- Two clamp plates hold a guard post of 33.7 diameter between them; this piece keeps them parallel beside the post.
- Datum: the post's axis. The spacer sits 80 behind it.
- The plates' inner faces touch the post on both sides. An M8 screw runs through the outer plate and the spacer into a thread in the inner plate.
- Load: the screw's clamping, about 10 kN. A handle on the outer plate may also be pushed inward with 500 N, 332 behind the post.
- Spray and warm, wet air.
- 240 a year.

The push on the handle turns the plate about the post, and the spacer has to stop it: 500 x 332 / 80 = 2.1 kN, on top of the screw's 10 kN.

A ring sawn from S235 tube, 16 outside and 9 inside, has 137 mm² of section and sees 12,100 / 137 = 88 MPa. That is well below yield, so a heavier ring would bring nothing. Aluminium would carry it too, but steel costs less here.

The length is the one size that matters. At 33.7 it equals the post's diameter, so the plates close on post and spacer together. If it were shorter, the screw would bend the plates inward; if longer, they would lose their grip on the post. The 9 mm bore lets an M8 screw through freely.

The part in build123d (millimetres):

```python
"""Clamp spacer."""

from functools import cache
from build123d import *

CLEAR = {3: 3.4, 4: 4.5, 5: 5.5, 6: 6.6, 8: 9, 10: 11, 12: 13.5}  # clearance holes, ISO 273 medium
POST_D = 33.7
CLAMP_SPACER = 16


def ring(plane, outside, inside):
    with BuildSketch(plane) as sketch:
        Circle(outside / 2)
        Circle(inside / 2, mode=Mode.SUBTRACT)
    return sketch.sketch


@cache
def make_clamp_spacer():
    """As long as the post is thick. The origin is the spacer's own middle, 80 behind the post's axis, and z runs along the screw"""
    with BuildPart() as spacer:
        extrude(ring(Plane.XY, CLAMP_SPACER, CLEAR[8]), amount=POST_D / 2, both=True)
    return spacer.part


result = make_clamp_spacer()
```
